Where the robot's cable trunk comes up out of the turret, grinding dust can fall down the opening into the base. Close it.

The opening is a round hole about 87 mm across in a painted deck, which is flat out to 104 mm across. Datum: the hole's centre. Two things pass through it. The first is a soft bundle of wires and hoses, 22 mm wide in x and reaching from y = -18 to 10. The second is an upright steel strip behind it, 44 mm wide in x, from y = 10 to 16.

Bundle and strip turn with the deck, so there is no sliding, only some shaking. Both are already in place, with plugs on the bundle's ends, when this piece is fitted. It may have to come off for service. No pressure, some coolant mist. 1,500 a year.

The piece has to go round a bundle that cannot be threaded through it, so it must open. I make it a disc of soft closed-cell foam with one slit, a bare cut from the strip's cut-out to the edge. It is pulled apart, slipped round the trunk and pressed down, with the slit's two faces pushed together as the adhesive takes hold. Nothing slides on it, so foam lasts well enough here.

The disc is 100 mm across. That leaves a ring over 6 mm wide on the deck, which its adhesive face holds without screws. It is 10 mm thick, so that it spans the opening without sagging and gives the bundle some length to lie against.

The inner cut-out follows what passes: a 30 × 22 mm slot for the bundle, joined to a 44 × 6 mm rectangle for the strip. A steel-rule die cuts everything, slit included, in one stroke.

The slit is cut by a single rule, which takes no foam out, so its faces touch. A slit even 1 mm wide would stand open over about 19 mm of the hole and let dust through. The model shows the cut 0.1 mm wide only so that it can be seen; the die has one rule there, not two.

The model, in CadQuery:

```python
"""Trunk seal. A slit disc that goes round the trunk and its carrier."""

import cadquery as cq

CARRIER_LAND_Y, CARRIER_SHEET = 10, 6
CARRIER_OUTLINE = [(-22, -14, 6), (22, -14, 6), (22, 268, 10), (44, 268, 8), (62, 284, 5), (38, 330, 5), (-22, 300, 30)]  # forward and down
TRUNK_SEAL = (100, 10)
TRUNK_SEAL_HOLE, TRUNK_SEAL_Y, TRUNK_SEAL_SLIT = (30, 22), -3, 0.1  # the slit is a bare cut by one rule; its width only shows it

d, thickness = TRUNK_SEAL
carrier_y = CARRIER_LAND_Y + CARRIER_SHEET / 2
seal = (
    cq.Workplane("XY")
    .circle(d / 2)
    .extrude(thickness)
    .moveTo(0, TRUNK_SEAL_Y)
    .slot2D(*TRUNK_SEAL_HOLE, angle=90)
    .cutBlind(thickness)
    .moveTo(0, carrier_y)
    .rect(2 * CARRIER_OUTLINE[1][0], CARRIER_SHEET)
    .cutBlind(thickness)
    .moveTo(0, carrier_y)
    .rect(d, TRUNK_SEAL_SLIT, centered=(False, True))
    .cutBlind(thickness)
)

result = seal
```
